Two servos that work a glider's elevator and rudder need a firm seat inside the hull, under the wing. Positions in mm: x aft from the aircraft's nose, y from its centre line.

- Servos: body 22.8 × 12.2, output shafts at x 385, y ±15.5, body centres at x 379.7. Ear screws 27.8 apart, 2 mm tapping, which also bite into 6 mm rails glued below.
- Each servo's lead leaves the rear end of its case low down, and must pass the tray with the servo.
- Each servo can push 16 N along its wire.
- Four screw lugs, 14 long and 6 thick, are glued in at x 380 (outer face y ±32.8) and x 455 (y ±24.8).
- An upright plate 3 thick, with a tab 10 wide, stands in the tray at x 444.
- A receiver, 24 × 36, sits on top at x 339.
- Two sockets for the wing servos' leads, each 10 long and 8 wide, are glued on top at x 428, y ±18.
- Build rate: 10,000 aircraft a year.

Everything here mounts on one level, so a flat sheet is enough: 3 mm plywood, cut by laser. It holds small screws and takes glue for the lugs and rails.

The difficulty is the servo's lead, which sticks out of the case below the ears. A close-fitting window would trap it. I make each window 16.4 mm wide for a 12.2 mm servo, with the extra 3.8 mm towards the middle, and cut a notch 1.4 mm deep in the rear edge, 3.8 mm inboard of the servo's final centre line. The servo goes down inboard with its lead in the notch, then slides outward to its screws. The 1.4 mm pilot holes are at the final position.

A cross slot at x 408, 42 by 9 mm, brings the leads back up to the receiver. The tray narrows from 70 to 50 mm towards the rear. Notches take the lugs, a 10.1 by 3.1 mm slot takes the upright plate, and there is one more window at x 428, between the two lead sockets.

CAD program (FreeCAD, mm):

```python
"""Servo tray."""

import math
import FreeCAD as App
import Part
from FreeCAD import Vector

SIDES = (-1, 1)  # left, right
HULL_WALL = 1.2
TRAY_SCREWS = [(56, 34, 36), (305, 41, 57), (380, 34, 62), (455, 26, 62)]  # x, half width over the hull's outside at the screw, z; the first two pairs hold the battery tray, further forward
TAIL_SERVO = (385, 15.5)  # x and distance from the middle
PLY = 3
LUG_T = 6
LUG_W = 14
SERVO_PILOT = 1.4
LEAD_NOTCH = (3.8, 1.4)  # width and depth: a tail servo goes down one width inboard with its lead in this notch, and then slides over
SERVO_TRAY = [(322, 35), (380, 32), (467, 25)]
FORMER = (444, 26, 26, 10)  # x, width, height, tab
Y_SOCKET_AT = (428, 18)
SERVO_L = 22.8
SERVO_W = 12.2
SERVO_HOLES = 27.8
SERVO_AXIS = 6.1
SERVO_MID = SERVO_AXIS - SERVO_L / 2
SERVO_SCREWS = [SERVO_MID - SERVO_HOLES / 2, SERVO_MID + SERVO_HOLES / 2]


def plan(rows):
    """The corners of a symmetric plan view, from x and half width."""
    return [(x, -y) for x, y in rows] + [(x, y) for x, y in rows[::-1]]


def tray_lugs():
    """For the battery tray and the servo tray: where each pair of lugs stands along it, and their outer half width."""
    first, second, *rear = TRAY_SCREWS
    front = [(0, first[1] - HULL_WALL), (math.dist(first[::2], second[::2]), second[1] - HULL_WALL)]
    return front, [(x, floor - HULL_WALL) for x, floor, _ in rear]


def cutter(x, y, length, width):
    """A block centred on x and y that reaches through the ply."""
    return Part.makeBox(length, width, PLY + 2, Vector(x - length / 2, y - width / 2, -1))


def slot_cutter(x, length, width):
    """A round-ended slot across the tray, centred on x."""
    r = width / 2
    h = length / 2 - r
    a, b = Vector(x + r, -h, -1), Vector(x + r, h, -1)
    c, d = Vector(x - r, h, -1), Vector(x - r, -h, -1)
    outline = Part.Wire([
        Part.LineSegment(a, b).toShape(),
        Part.Arc(b, Vector(x, h + r, -1), c).toShape(),
        Part.LineSegment(c, d).toShape(),
        Part.Arc(d, Vector(x, -h - r, -1), a).toShape(),
    ])
    return Part.Face(outline).extrude(Vector(0, 0, PLY + 2))


def tray_blank(rows, lugs):
    points = [Vector(x, y, 0) for x, y in plan(rows)]
    blank = Part.Face(Part.makePolygon(points + points[:1])).extrude(Vector(0, 0, PLY))
    ends = (rows[0][0], rows[-1][0])
    corners = [
        e for e in blank.Edges
        if abs(e.CenterOfMass.z - PLY / 2) < 0.01
        and all(abs(v.X - e.CenterOfMass.x) < 0.01 for v in e.Vertexes)
        and min(abs(e.CenterOfMass.x - end) for end in ends) < 0.01
    ]
    blank = blank.makeFillet(2, corners)
    return blank.cut([cutter(x, side * face, LUG_W + 0.2, 2 * LUG_T) for x, face in lugs for side in SIDES])


(x, y), (shift, notch) = TAIL_SERVO, LEAD_NOTCH
tray = tray_blank(SERVO_TRAY, tray_lugs()[1])

for side in SIDES:
    # window for a 9 g servo
    tray = tray.cut(cutter(x + SERVO_MID, side * (y - shift / 2), SERVO_L + 0.4, SERVO_W + 0.4 + shift))
    tray = tray.cut(cutter(x + SERVO_AXIS + 0.2, side * (y - shift), 2 * notch, shift))
    for dx in SERVO_SCREWS:
        tray = tray.cut(Part.makeCylinder(SERVO_PILOT / 2, PLY + 2, Vector(x + dx, side * y, -1)))

tray = tray.cut(slot_cutter(x + 23, 42, 9))  # the servos' leads come up here

socket = cutter(Y_SOCKET_AT[0], 0, 18, 22)
upright = [e for e in socket.Edges if abs(e.Vertexes[0].Z - e.Vertexes[-1].Z) > 1]
tray = tray.cut(socket.makeFillet(4, upright))

tray = tray.cut(cutter(FORMER[0], 0, PLY + 0.1, FORMER[3] + 0.1))

result = tray.removeSplitter()
Part.show(result)
```
